- The bottom member of a bracket on which three motor drives hang upright. Cables also enter the drives' side through it.
- Datum: the base plate's top, on its centre line. The plate is 908 wide, and the rail is welded to it.
- The drives' backs lie in one upright plane. Each weighs 3 kg and has two M5 threads at height 30, 65 either side of its centre; the centres are at y −220, 0 and 220. A second rail holds their tops.
- Three M20 conduit fittings with lock nuts, 24 across flats, come from behind at height 23, y −118, −25 and 118.
- Three M12 × 1.5 cable glands without nuts sit at height 18, y −185, 20 and 185.
- Two gussets are welded to the front face at y ±346.
- Indoors; 20 a year.

The rail needs one face to weld down and one to bolt to, which is what a stock angle gives. I choose 40 × 40 × 5 in S235, sawn to the plate's 908 mm.

The conduit fittings set the leg. A 24 mm hexagon is 27.7 mm over its corners, so at height 23 it reaches from 9 to 37 mm. That lies between the 5 mm flat leg and the top edge at 40, but a stock angle also has a root radius of 6 mm, which isn't drawn. It reaches up to 11 mm and would lift a corner of the hexagon by 0.3 mm, so each fitting is tightened with a flat downward, which reaches down only to 11. The flat leg points backward, leaving the front plane clear for drives and gussets.

The upright leg has six 5.5 mm holes for the drives, three of 20.5 mm for the conduits, and three tapped M12 × 1.5, because the glands have no nuts. Three drives of 3 kg hardly load it.

Both ends stay open within reach of a hand, so their edges are filed back by 0.4 mm.

The part in build123d (millimetres):

```python
"""Lower rail. x runs along it, as the brief's y; the front face is y = 0, with the flat leg toward +y; z = 0 is the base plate's top.

The constants give heights from the floor, which lies 82 below the plate's top; only DRIVE_SCREW_Z counts from DRIVE_Z.
"""

from build123d import *

BASE_W = 914
BASE_TUBE = (50, 70, 4, 6)  # wide, high, wall, corner radius
FOOT_T = 6
PLATE_T = 6
PLATE_INSET = 3  # the base plate stands back from the edge of its frame on each side, for the weld seam
FRAME_TOP = FOOT_T + BASE_TUBE[1]
BASE_TOP = FRAME_TOP + PLATE_T
BRACKET_TOP = 353
ANGLE_W, ANGLE_T = 40, 5
GUSSET_Y = 346
GUSSET_T = 6
DRIVE_Y, DRIVE_Z = (-220, 0, 220), 140
DRIVE_SCREW_Y, DRIVE_SCREW_Z = 65, (-28, 195)
CONDUIT_Y, CONDUIT_Z = (-118, -25, 118), 105  # through the lower rail
FITTING_HOLE = 20.5
SENSOR_LEAD_Y, SENSOR_LEAD_Z, GLAND_THREAD = (-185, 20, 185), 100, 12  # glands M12 x 1.5
CLEAR = {3: 3.4, 4: 4.5, 5: 5.5, 6: 6.6, 8: 9, 10: 11, 12: 13.5}
EDGE_BREAK = 0.4  # on cut edges that a hand meets
CUT = Mode.SUBTRACT


def round_y(d, y0, y1, x=0, z=0, mode=Mode.ADD):
    with Locations(Location((x, (y0 + y1) / 2, z), (90, 0, 0))):
        Cylinder(d / 2, abs(y1 - y0), mode=mode)


def outline(points, plane=Plane.XY, radius=0):
    """A sketch of one polygon, with its corners rounded."""
    with BuildSketch(plane) as sketch:
        with BuildLine():
            Polyline(*points, close=True)
        make_face()
        if radius:
            fillet(sketch.vertices(), radius)
    return sketch.sketch


DRIVE_SCREWS_Y = [y + s * DRIVE_SCREW_Y for y in DRIVE_Y for s in (-1, 1)]
ANGLES = {  # length, holes in the upright leg (along, height, diameter)
    "lower_rail": (BASE_W - 2 * PLATE_INSET, [(y, DRIVE_Z + DRIVE_SCREW_Z[0] - BASE_TOP, CLEAR[5]) for y in DRIVE_SCREWS_Y]
                   + [(y, CONDUIT_Z - BASE_TOP, FITTING_HOLE) for y in CONDUIT_Y] + [(y, SENSOR_LEAD_Z - BASE_TOP, GLAND_THREAD) for y in SENSOR_LEAD_Y]),
    "top_rail": (2 * GUSSET_Y + GUSSET_T, [(y, DRIVE_Z + DRIVE_SCREW_Z[1] - BRACKET_TOP + ANGLE_W, CLEAR[5]) for y in DRIVE_SCREWS_Y]),
}


def angle_rail(length, holes):
    with BuildPart() as rail:
        section = [(0, 0), (ANGLE_W, 0), (ANGLE_W, ANGLE_T), (ANGLE_T, ANGLE_T), (ANGLE_T, ANGLE_W), (0, ANGLE_W)]
        extrude(outline(section, Plane.YZ), amount=length / 2, both=True)
        chamfer([e for end in rail.faces().filter_by(Plane.YZ) for e in end.edges()], EDGE_BREAK)  # both ends stay open, and are filed after sawing
        for x, z, d in holes:
            round_y(d, 0, ANGLE_T, x, z, CUT)
    return rail.part


result = angle_rail(*ANGLES['lower_rail'])
```
